A pump motor inside a sealed plastic box sheds 21 W, and the box would cook it. We want that heat to go into the pool through the box's floor.

The floor has a round window, 44.5 mm across, which your part closes from below. A soft thermal pad, 43 mm across, presses on it from inside. Round the window runs a groove from 47.3 to 52.7 mm diameter, with a 48 x 2 O-ring in it. Four 3.5 mm thread-forming screws go up into blind bosses at ±27 and ±21 mm from the window's centre. The robot's own floor lies 13 mm below, and water must flow between.

The underside is in pool water, salt or chlorinated, up to 35 °C and 2 m deep. Yearly need: 30,000.

Aluminium would conduct better, but it pits in salt water, and a pit here floods the motors. So I check whether stainless is good enough. Through 2 mm of 316 over the pad's 14.5 cm², the resistance is 0.002 / (15 x 0.00145) = 0.09 K/W. At 21 W that costs 2 K. The pad and the water film matter far more, so 316 it is.

The plate is flat, 68 x 58 x 2 mm. That covers the O-ring's groove with 2.6 mm to spare at the narrowest place and leaves 5 mm of metal beside the screw holes. Water at 2 m pushes it against the O-ring with about 40 N, so pressure helps the seal.

The holes are 4 mm for the 3.5 mm screws, and the corners have a 7 mm radius. One stroke of a compound die blanks and pierces it. Tumbling takes off the burr, which would cut hands and could hold the plate off the box, so that the O-ring is squeezed less. Passivating restores the surface.

The part in OpenSCAD (millimetres):

```openscad
// Heat plate. Shuts the window under the pump motor from outside, with the water on its underside.

$fn = 96;

CLEAR = 4;  // for a 3.5 screw

HEAT_PLATE = [68, 58, 2];
HEAT_PLATE_CORNER = 7;
HEAT_HOLES = [for (x = [27, -27], y = [21, -21]) [x, y]];

module rounded_rectangle(size, r) {
    offset(r) square([size[0] - 2 * r, size[1] - 2 * r], center = true);
}

linear_extrude(HEAT_PLATE[2])
    difference() {
        rounded_rectangle(HEAT_PLATE, HEAT_PLATE_CORNER);
        for (spot = HEAT_HOLES)
            translate(spot) circle(d = CLEAR);
    }
```
